- Datum: the point where a landing leg's axis meets the flat underside of a drone's body; x outward.
- The part holds the leg to the body. The leg leans outward 18 degrees from vertical.
- Leg: 25 mm carbon tube with a 1 mm wall, its top end 8.5 mm down the axis. A 2.55 mm cross hole along y, 20 mm down, fixes its rotation.
- Body: a 2 mm carbon plate. Above it, from x 36 outward, stands a stiff aluminium block, 31 mm wide, with M3 threads at x 40.3, y ±12.75, reached through holes in the plate.
- Landing: 132 N upward and 40 N sideways (along y), at the leg's foot, 418 mm down the axis.
- The plate alone is too thin to take that moment.
- Grass, mud, hard knocks. 400 a year.

The foot of the leg is 129 mm outboard, so a landing twists the socket with 132 N x 129 mm = 17 Nm. I spread that over a long base: a flange 35 mm wide runs on outward as a 6 mm thick foot to x 54, under the block, and shares its two threads. Two more M3 threads, at x 15, take screws from inside the body. If those two held alone, with the foot's end as fulcrum, they would pull 132 x 75 / 39 = 254 N. The 40 N sideways act 398 mm below the plate and add 16 Nm across the flange. If one of the two held that alone too, 31 mm from the flange's far edge, it would pull 254 / 2 + 40 x 398 / 31 = 641 N. An M3 screw of class 8.8 bears 2,900 N.

A wedge between flange and collar gives the 18 degrees. The 28 mm collar has a 25.05 mm bore, 32 mm deep, with 0.5 mm left above the tube so that the cross hole decides its place. One slit on the inner side, closed by an M3 screw, clamps the tube, and an M2.5 set screw stands in the hole.

At 400 a year it is milled from 6061-T6 and anodised, as bare aluminium corrodes where it touches carbon in wet grass.

CAD program (build123d, mm):

```python
"""Leg socket. The origin is where the leg's axis meets the body. Here z runs up the leg's axis, so the body's underside slopes down
outward by 18 degrees. The wedge gives the splay; the foot shares the two threads of the aluminium block above the plate (the root block),
so that a landing goes into the block and not into the plate alone."""

import math
from build123d import *

def sin(degrees):
    return math.sin(math.radians(degrees))


def cos(degrees):
    return math.cos(math.radians(degrees))


def turned(x, y, degrees):
    return x * cos(degrees) - y * sin(degrees), x * sin(degrees) + y * cos(degrees)


M3 = 3
PINCH_CLEAR = 3.4
M3_SEAT = 6
M3_DRILL = 2.5
M25 = 2.5
TAP_RUNOUT = 2  # drilled past each blind thread
LEAD_IN = 0.4  # chamfer at the mouth of a seat or slot
BODY_Z = 412
PIVOT_R = 201.5
BLOCK_SCREWS = [(x, y) for x in (-50.5, -19.5) for y in (-12.75, 12.75)]
TUBE_D = 25
SEAT_PLAY = 0.05
SEAT_D, COLLAR_D = TUBE_D + SEAT_PLAY, 28
LUG_W, LUG_TIP, LUG_ROUND, LUG_SCREW, LUG_SEAT = 9, 21, 1.5, 17.4, 4  # tip and screw from the tube's axis, head seat from the slit
SLIT, SAW_D, SAW_OFF = 1, 40, 31  # the slitting saw runs SAW_OFF from the tube's axis
TUBE_ROOM = 0.5  # a tube bottoms at one end only; at the other its key holes place the collar
RELIEF_ROUND = 3.2  # cutter's radius behind each lug
POD_FILLET = 3.2
SKID_X, SPLAY = 240, 18
FOAM_D = 28
SKID_Z = FOAM_D / 2
LEG_SPAN = (BODY_Z - SKID_Z) / cos(SPLAY)  # skid's axis to the body, along the leg
LEG_X = SKID_X - LEG_SPAN * sin(SPLAY)
TEE_SEAT = 15.5
LEG_TUBE_L = 394.5
LEG_SEAT = LEG_SPAN - TEE_SEAT - LEG_TUBE_L - TUBE_ROOM  # the seat's floor below the body
LEG_SOCKET_L, LEG_WEDGE, LEG_WAY, LEG_LUG, LEG_SCREW, LEG_KEY = 40, 14.5, 23, 28, 34, 20
LEG_FLANGE_X, LEG_FLANGE_W, LEG_THREAD = 3.5, 35, 7
LEG_SCREWS = [(15, y) for y in (-13.5, 13.5)]
FOOT_T, FOOT_END, FOOT_TOE_W, FOOT_ROUND = 6, 54, 16, 4  # the flange runs on as a foot under the root block
FOOT_SCREWS = [(PIVOT_R + x - LEG_X, y) for x, y in BLOCK_SCREWS[:2]]


def near(sketch, *points):
    """The sketch's corners that lie nearest to these points."""
    return [min(sketch.vertices(), key=lambda v: math.dist((v.X, v.Y), p)) for p in points]


def drill(plane, points, d, depth):
    """Flat-ended holes that run from the plane against its normal."""
    return [plane * Pos(*p) * Solid.make_cylinder(d / 2, depth, Plane.XY.offset(-depth)) for p in points]


def tapped(plane, points, depth, d=M3, core=M3_DRILL):
    """Blind threads, with the core hole drilled on past them."""
    return drill(plane, points, d, depth) + drill(plane, points, core, depth + TAP_RUNOUT)


def mouth_chamfer(plane, d, size=LEAD_IN):
    """The lead-in of a hole that runs from the plane's origin against its normal."""
    return Solid.make_cone(d / 2, d / 2 + size, size, plane.offset(-size))


def cut(solids):
    for solid in solids:
        add(solid, mode=Mode.SUBTRACT)


def collar_section(root_round, lugs=(-90,), d=COLLAR_D):
    """A tube clamp seen from its end: the collar, and a lug toward each of these directions."""
    with BuildSketch() as s:
        with Locations(Rot(Z=lugs[0])):
            Circle(d / 2)
        for angle in lugs:
            with Locations(Rot(Z=angle)):
                Rectangle(LUG_TIP, LUG_W, align=(Align.MIN, Align.CENTER))
        root = math.sqrt(d ** 2 - LUG_W ** 2) / 2
        for x, radius in ((root, root_round), (LUG_TIP, LUG_ROUND)):
            fillet(near(s, *[turned(x, y, a) for a in lugs for y in (-LUG_W / 2, LUG_W / 2)]), radius)
    return s.sketch


def lug_relief(start, end, ramp=0):
    """Side view of what is cut away behind a lug, with the tube's axis on y = 0; the far wall leans by ramp degrees."""
    near_y, far_y = -COLLAR_D / 2, -COLLAR_D / 2 - LUG_TIP
    with BuildSketch() as s:
        Polygon((start, near_y), (start, far_y), (end + LUG_TIP * sin(ramp) / cos(ramp), far_y), (end, near_y), align=None)
        fillet(near(s, (start, near_y), (end, near_y)), RELIEF_ROUND)
    return s.sketch


def saw_cut(stop, way):
    """Side view of the slit that the saw leaves when it comes in from the collar's open end, which lies toward way."""
    with BuildSketch() as s:
        with Locations((stop + way * SAW_D, -SAW_OFF)):
            SlotCenterToCenter(2 * SAW_D, SAW_D)
    return s.sketch


def pinch_holes(side, points):
    """Head seat, clearance hole and thread across a lug; side is the slit's middle plane, facing the heads."""
    return (drill(side.offset(COLLAR_D), points, M3_SEAT, COLLAR_D - LUG_SEAT) + drill(side.offset(LUG_SEAT), points, PINCH_CLEAR, LUG_SEAT)
            + drill(side, points, M3, COLLAR_D / 2))


def tube_seat(mouth, depth, d=SEAT_D):
    """Bore for a 25 mm tube, with its lead-in."""
    return drill(mouth, [(0, 0)], d, depth) + [mouth_chamfer(mouth, d)]


def key_holes(side, points, both=True):
    """Threads for the key screws, on the collar's neutral axis; side passes through the tube's axis."""
    return drill(side.offset(COLLAR_D), points, M25, COLLAR_D * (2 if both else 1))


def leg_flange():
    """Seen from the body: round behind the leg, with a foot that runs out under the root block."""
    half, heel = LEG_FLANGE_W / 2, FOOT_SCREWS[0][0] + FOOT_ROUND
    toe = [(heel, -half), (FOOT_END, -FOOT_TOE_W / 2), (FOOT_END, FOOT_TOE_W / 2), (heel, half)]
    with BuildSketch() as s:
        with BuildLine():
            Polyline((LEG_FLANGE_X, -half), *toe, (LEG_FLANGE_X, half))
            ThreePointArc((LEG_FLANGE_X, half), (LEG_FLANGE_X - half, 0), (LEG_FLANGE_X, -half))
        make_face()
        fillet(near(s, *toe), FOOT_ROUND)
    return s.sketch


flange, collar = leg_flange(), collar_section(POD_FILLET, (180,))
relief, slit = lug_relief(LEG_WEDGE, LEG_LUG), saw_cut(-LEG_WEDGE, 1)
under_body = Plane((0, 0, 0), (cos(SPLAY), 0, -sin(SPLAY)), (sin(SPLAY), 0, cos(SPLAY)))
side = Plane((0, 0, 0), (0, 0, -1), (0, -1, 0))
with BuildPart() as p:
    extrude(under_body * flange, -LEG_SOCKET_L)
    split(bisect_by=Plane.XY.offset(-LEG_WEDGE), keep=Keep.TOP)
    extrude(under_body * flange, -FOOT_T)
    extrude(Plane.XY.offset(-LEG_SOCKET_L) * collar, LEG_SOCKET_L - LEG_WEDGE)
    extrude(side * relief, LUG_W, both=True, mode=Mode.SUBTRACT)
    cut(tube_seat(Plane((0, 0, -LEG_SOCKET_L), z_dir=(0, 0, -1)), LEG_SOCKET_L - LEG_SEAT))
    Cylinder(LEG_WAY / 2, LEG_SOCKET_L, mode=Mode.SUBTRACT)
    cut(tapped(under_body, LEG_SCREWS, LEG_THREAD) + drill(under_body, FOOT_SCREWS, PINCH_CLEAR, FOOT_T))
    extrude(side * slit, SLIT / 2, both=True, mode=Mode.SUBTRACT)
    cut(pinch_holes(side, [(LEG_SCREW, -LUG_SCREW)]) + key_holes(side, [(LEG_KEY, 0)], both=False))

result = p.part
```
